Two gear discs orbit side by side between two flat faces, and each of the three gaps is 0.42 mm. Something has to fill those gaps near the shaft. It keeps the discs apart and stops the roller bearings inside them from creeping out endwise.

Take everything from the shaft's axis. The shaft is 9.498 mm in diameter at the gaps and turns at 3,000 rpm. Each disc has a 13 mm bore with a 0.3 mm chamfer, and its centre runs 0.6 mm off the axis. Sleeves on the output posts come in to a radius of 8.25 and must not be touched. Nor must the posts' rounded roots, which come in to 7.9 at the flat face they grow from. Only light end forces occur, in grease. Three go into each gearbox, so 3,000 a year.

A flat ring does this job. Spring steel strip is bought hard and to thickness, so the ring only needs laser cutting, then tumbling to take off the burr. At 3,000 a year that needs no press tool.

The strip is 0.38 mm, which leaves 0.04 of freedom in the 0.42 gap. The bore is 9.7 mm, so the ring slips over the shaft and can sit at most 0.1 mm off centre.

The outside has to reach past the disc's bore all round. With chamfer and orbit that edge comes out to 6.5 + 0.3 + 0.6 = 7.4 mm. At 15.4 mm across, the ring still reaches 7.6 on its short side. On the long side it reaches 7.8, which is 0.45 clear of the sleeves. The posts' rounded roots are closer, 0.1 away from the ring in the last gap, so the outside can't grow.

The part in FreeCAD (millimetres):

```python
"""Disc spacer."""

import FreeCAD as App
import Part
from FreeCAD import Vector

STRIP_T = 0.38
SPACER_D = 15.4
SPACER_BORE = 9.7

bore = SPACER_BORE
outside = SPACER_D
height = STRIP_T

ring = Part.makeCylinder(outside / 2, height).cut(Part.makeCylinder(bore / 2, height))

result = ring
Part.show(result)
```
